Each side of the robot's shoulder has a housing for a sensor and a tool connector, open on its outer face. It needs a lid that also carries a microphone. That makes two per robot, 24 a year.

Use the shoulder axis as datum, z up. The housing is 76 mm wide. Its top is a half circle of 38 mm radius about the datum, and its flat bottom lies at z = -101 with 7 mm corners. The rim is 10 mm wide, with M3 threads at (0, 33), (±33, -20) and (±33, -95).

The microphone sits at (0, -68). Its body is 35.9 mm across and reaches 14 mm inward. Its flange is 50 mm across, and it is bonded in place. The joint gets sealant and must stand a water jet. Branches will scrape along this face, so nothing of the fixing should stand proud.

Since branches scrape along the face, I want it flat, with sunk screws. That sets the thickness. An M3 countersink goes 1.7 mm deep, and 3 mm sheet leaves 1.3 mm of straight hole under it.

The lid is laser-cut from 5052-H32, then countersunk. It follows the housing's outline exactly, so no edge sticks out to catch. The five holes stand over the rim's threads, 5 mm from the edge, or 4.8 mm at the two rounded corners.

The microphone's hole is 36 mm. That is 0.1 mm more than its body, and leaves a ring 7 mm wide under the flange for the bond, which also seals it. Between the hole and the lid's sides 20 mm of sheet remain. The aluminium is left bare.

The model, in FreeCAD:

```python
"""Pod lid. The origin is on the shoulder axis, at the lid's inner face; y is up (the brief's z), and z points out of the housing."""

import math
import FreeCAD as App
import Part
from FreeCAD import Vector

POD_R = 38
POD_DROP = 101
POD_LID_SCREWS = [(0, 33), (-33, -20), (33, -20), (-33, -95), (33, -95)]
POD_DIAL = -68
LID_T = 3
CLEAR = {2.5: 2.9, 3: 3.4, 4: 4.5, 5: 5.5, 6: 6.6, 8: 9, 10: 11}  # ISO 273


def sunk(m, depth, x, y):
    """Countersunk for ISO 10642."""
    r = CLEAR[m] / 2
    head = 1.12 * m - r
    shank = Part.makeCylinder(r, depth - head, Vector(x, y, LID_T - depth))
    return shank.fuse(Part.makeCone(r, 1.12 * m, head, Vector(x, y, LID_T - head)))


def pod_outline():
    r = 7
    k = r * (1 - math.sqrt(0.5))
    left, right, bottom = -POD_R, POD_R, -POD_DROP
    a, b = Vector(left + r, bottom, 0), Vector(right - r, bottom, 0)
    c, d = Vector(right, bottom + r, 0), Vector(right, 0, 0)
    e, f = Vector(left, 0, 0), Vector(left, bottom + r, 0)
    edges = [
        Part.LineSegment(a, b).toShape(),
        Part.Arc(b, Vector(right - k, bottom + k, 0), c).toShape(),
        Part.LineSegment(c, d).toShape(),
        Part.Arc(d, Vector(0, POD_R, 0), e).toShape(),
        Part.LineSegment(e, f).toShape(),
        Part.Arc(f, Vector(left + k, bottom + k, 0), a).toShape(),
    ]
    return Part.Face(Part.Wire(edges))


part = pod_outline().extrude(Vector(0, 0, LID_T))
for x, y in POD_LID_SCREWS:
    part = part.cut(sunk(3, LID_T, x, y))
part = part.cut(Part.makeCylinder(36 / 2, LID_T, Vector(0, POD_DIAL, 0)))

result = part
Part.show(result)
```
